In a spring-applied holding brake this part turns with the shaft and is clamped between an armature and a counterplate, both zinc-plated, by 186 N when new and 172 N when worn; it must hold 2.5 N m hot. The plates are set by 7.95 mm spacers, from which the 3.8 mm armature and a 0.15 mm release gap are taken, and the spacers leave a 60.5 mm circle free. It slides on a square hub, 25 mm across flats with 4 mm corner radii, whose full flats run from 11.25 mm ahead of the counterplate's friction face to 1.25 mm behind it, through that plate's 42 mm bore; 5,000 are required a year.

Thickness comes first: 7.95 - 3.8 - 0.15 leaves 4.00 mm, held to 0.03 mm each way because it sets the release gap.

The disc is one piece of phenolic friction compound, pressed hot, with friction of at least 0.3 on zinc. Its friction rings run from 49 to 59 mm diameter, 0.75 mm clear of the spacers. Two faces at a 27 mm mean radius hold 2 x 0.3 x 172 x 0.027 = 2.8 N m when worn. The web inside is 0.3 mm lower on each side, so contact stays at the large radius.

A 4 mm disc would catch only 1.25 mm of the hub's full flats. A 38 mm boss therefore reaches 3 mm forward through the counterplate and brings the overlap to 4.25 mm. The square hole has 0.1 mm of play, so the disc can float along the hub. Moulding needs 1° of draft outside; hole and faces are milled.

The part in CadQuery (millimetres):

```python
"""Friction disc."""

import math
import cadquery as cq

DISC_T, DISC_FACE_D, DISC_RECESS, DISC_BOSS_D, DISC_BOSS_L, DISC_DRAFT = 4, (49, 59), 0.3, 38, 3, 1
HUB_AF = 25
HUB_CORNER_R = 4
HUB_PLAY = 0.1


def slope(angle):
    return math.tan(math.radians(angle))


def hub_outline(play=0):
    return cq.Sketch().rect(HUB_AF + play, HUB_AF + play, angle=45).vertices().fillet(HUB_CORNER_R).reset()


stock = 0

(inner, outer), boss, web = (d / 2 for d in DISC_FACE_D), DISC_BOSS_D / 2, DISC_T - DISC_RECESS
lean, step = slope(DISC_DRAFT), DISC_RECESS + stock
section = [(0, -DISC_BOSS_L), (boss - (DISC_BOSS_L + DISC_RECESS) * lean, -DISC_BOSS_L), (boss, DISC_RECESS), (inner - DISC_RECESS, DISC_RECESS), (inner + stock, -stock),
           (outer + stock * lean, -stock), (outer - (DISC_T + stock) * lean, DISC_T + stock), (inner + stock, web + step), (inner - DISC_RECESS, web), (0, web)]
disc = cq.Workplane("XZ").polyline(section).close().revolve(360, (0, 0), (0, 1))
hub = (
    cq.Workplane("XY", origin=(0, 0, -DISC_BOSS_L))
    .placeSketch(hub_outline(HUB_PLAY - 2 * stock))
    .extrude(DISC_BOSS_L + DISC_T, taper=DISC_DRAFT if stock else 0)
)

result = disc.cut(hub)
```
